This is the middle band of a small servo's body, 13 mm high between two covers of 40.5 x 20.5 mm, and it has to carry off the heat of a 17 mm motor that makes about 1.7 W for hours. Measured from the outline's centre and the band's lower face, the motor stands at y -10 and passes right through. Four 2 mm screws run through at x ±8, y ±18. An 18.1 x 15.8 mm circuit board lies at y 7.8 with its upper face at 3.5, and the upper cover's two rails, 18.2 x 15.6 mm over both, reach 1 mm down at the same y. The lower cover's two rails, 18.2 x 15.9 mm over both, reach 2.35 mm up there and hold the board in. A potentiometer hangs from the upper cover at y 10: it is 9.4 x 11 mm, 16.6 mm across its ears, and reaches 3.5 mm down into the band with its tags and screw heads. Two more 2 mm screws end 0.5 mm below the band's upper face, at x ±8.1, y 2.8. A soft lead grommet, 5.6 mm wide, is clamped across the lower seam at the y-positive end, half of its squeezed height of 2.4 mm in this part. The band must show a lasting red; 50,000 are needed a year.

Heat and colour point to aluminium 6063, which conducts well and anodises to a clean red. Everything tall in the part runs straight through, so it is an extrusion, sawn to 13 mm and milled.

The section has a motor seat and a bay for board, potentiometer and wires, with a web of about 1.25 mm between them. The screw channels open into these two rooms, so the die needs two cores and not six. The outer walls are 1.7 mm, 1.15 mm beside the screws, and 1.1 mm where the rebates thin the sides.

The seat is bored to 17.1 mm. That leaves 0.05 mm a side for heat-conducting paste, and a bevel at the top leads the motor in.

Both faces get the same 18.3 x 16 mm rebate: 1.2 mm deep above for the rails, and 3.5 mm deep below, where its end face stops the board. The upper rails have 0.2 mm of play at each end, so the motor alone sets the band's place lengthwise. A notch takes the grommet's upper half.

The part in FreeCAD (millimetres):

```python
"""Middle case. Its lower face lies at z 4.5, not at 0; x and y are measured from the outline's centre."""

import math
import FreeCAD as App
import Part
from FreeCAD import Vector

LENGTH, WIDTH, CORNER_R = 40.5, 20.5, 0.8
CASE_Z = 4.5
DECK_Z = 17.5
FIT = 0.05  # a side, between a rail and its rebate; the blocks round the screws get twice this on their radius
CASE_SCREW_X, CASE_SCREW_Y = 8, 18
SCREW_CLEAR_D = 2.2
SCREW_BOSS_R = 2.1
MOTOR_Y = -10  # the motor's axis
CASE_WALL, WEB_T, CHANNEL_SLIT, WEB_FILLET = 1.7, 1.3, 1.4, 1
REBATE_W, REBATE_L, REBATE_Y, REBATE_R, REBATE_DEPTH = 18.3, 16, 7.8, 1.6, 1.2
LEAD_IN = 0.3
MOTOR_D = 17
MOTOR_SEAT_D = 17.1  # heat-conducting paste fills the gap round the can
BOARD_Z = 7
BOARD_T = 1
NECK_W = 5.6
LEAD_NOTCH_H = 2.4  # case and cover squeeze the neck onto the lead
CASE_SCREWS = [(i * CASE_SCREW_X, k * CASE_SCREW_Y) for k in (1, -1) for i in (-1, 1)]
CASE_H = DECK_Z - CASE_Z
UP = Vector(0, 0, 1)


def rounded_box(width, length, height, r, y, z):
    """A box with rounded upright edges, centred on x 0 and the given y, standing on z."""
    box = Part.makeBox(width, length, height, Vector(-width / 2, y - length / 2, z))
    return box.makeFillet(r, [e for e in box.Edges if e.BoundBox.ZLength > height / 2])


def bay(wall, corner_r):
    """The room for the board inside a wall, less a block at each corner for the case screws."""
    x, y = WIDTH / 2 - wall, LENGTH / 2 - wall
    block_x, block_y = CASE_SCREW_X - corner_r, CASE_SCREW_Y - corner_r
    web_r = MOTOR_D / 2 + WEB_T
    # The web's fillets touch both the side wall and the round web
    fillet_x = x - WEB_FILLET
    angle = math.acos(fillet_x / (web_r + WEB_FILLET))
    fillet_y = MOTOR_Y + (web_r + WEB_FILLET) * math.sin(angle)
    angle = math.degrees(angle)

    def line(*points):
        return Part.makePolygon([Vector(px, py, CASE_Z) for px, py in points]).Edges

    def arc(r, cx, cy, start, end):
        return [Part.makeCircle(r, Vector(cx, cy, CASE_Z), UP, start, end)]

    edges = (
        arc(WEB_FILLET, fillet_x, fillet_y, 180 + angle, 360)
        + line((x, fillet_y), (x, block_y), (CASE_SCREW_X, block_y))
        + arc(corner_r, CASE_SCREW_X, CASE_SCREW_Y, 180, 270)
        + line((block_x, CASE_SCREW_Y), (block_x, y), (-block_x, y), (-block_x, CASE_SCREW_Y))
        + arc(corner_r, -CASE_SCREW_X, CASE_SCREW_Y, 270, 360)
        + line((-CASE_SCREW_X, block_y), (-x, block_y), (-x, fillet_y))
        + arc(WEB_FILLET, -fillet_x, fillet_y, 180, 360 - angle)
        + arc(web_r, 0, MOTOR_Y, angle, 180 - angle)
    )
    return Part.Face(Part.Wire(edges)).extrude(Vector(0, 0, CASE_H))


def channel(x, y):
    """A case screw's channel, with its slit towards the inside."""
    r = SCREW_CLEAR_D / 2
    half = (CHANNEL_SLIT if y > 0 else SCREW_CLEAR_D) / 2
    angle = math.asin(half / r)
    start = r * math.cos(angle)
    end = 2 * SCREW_BOSS_R
    edges = [Part.makeCircle(r, Vector(0, 0, 0), UP, math.degrees(angle), 360 - math.degrees(angle))]
    edges += Part.makePolygon([
        Vector(start, -half, 0),
        Vector(end, -half, 0),
        Vector(end, half, 0),
        Vector(start, half, 0),
    ]).Edges
    solid = Part.Face(Part.Wire(edges)).extrude(Vector(0, 0, CASE_H))
    turn = math.degrees(math.atan2(-y / CASE_SCREW_Y, -x / CASE_SCREW_X))
    solid.Placement = App.Placement(Vector(x, y, CASE_Z), App.Rotation(UP, turn))
    return solid


# The extruded section: a bay for the board, the motor seat, and a channel for each case screw
case = rounded_box(WIDTH, LENGTH, CASE_H, CORNER_R, 0, CASE_Z)
case = case.cut(bay(CASE_WALL, SCREW_BOSS_R + 2 * FIT))
case = case.cut(Part.makeCylinder(MOTOR_SEAT_D / 2, CASE_H, Vector(0, MOTOR_Y, CASE_Z)))
for x, y in CASE_SCREWS:
    case = case.cut(channel(x, y))

# lead-in for the motor
case = case.cut(Part.makeCone(MOTOR_SEAT_D / 2 - LEAD_IN, MOTOR_SEAT_D / 2 + LEAD_IN, 2 * LEAD_IN,
                              Vector(0, MOTOR_Y, DECK_Z - 2 * LEAD_IN)))

# Rebates for the upper cover's rails above, and for the board and the lower cover's rails below
for z, depth in ((DECK_Z - REBATE_DEPTH, REBATE_DEPTH), (CASE_Z, BOARD_Z + BOARD_T - CASE_Z)):
    case = case.cut(rounded_box(REBATE_W, REBATE_L, depth, REBATE_R, REBATE_Y, z))

# notch for the strain relief
case = case.cut(Part.makeBox(NECK_W, 4 * CASE_WALL, LEAD_NOTCH_H,
                             Vector(-NECK_W / 2, LENGTH / 2 - 2 * CASE_WALL, CASE_Z - LEAD_NOTCH_H / 2)))

result = case.removeSplitter()
Part.show(result)
```
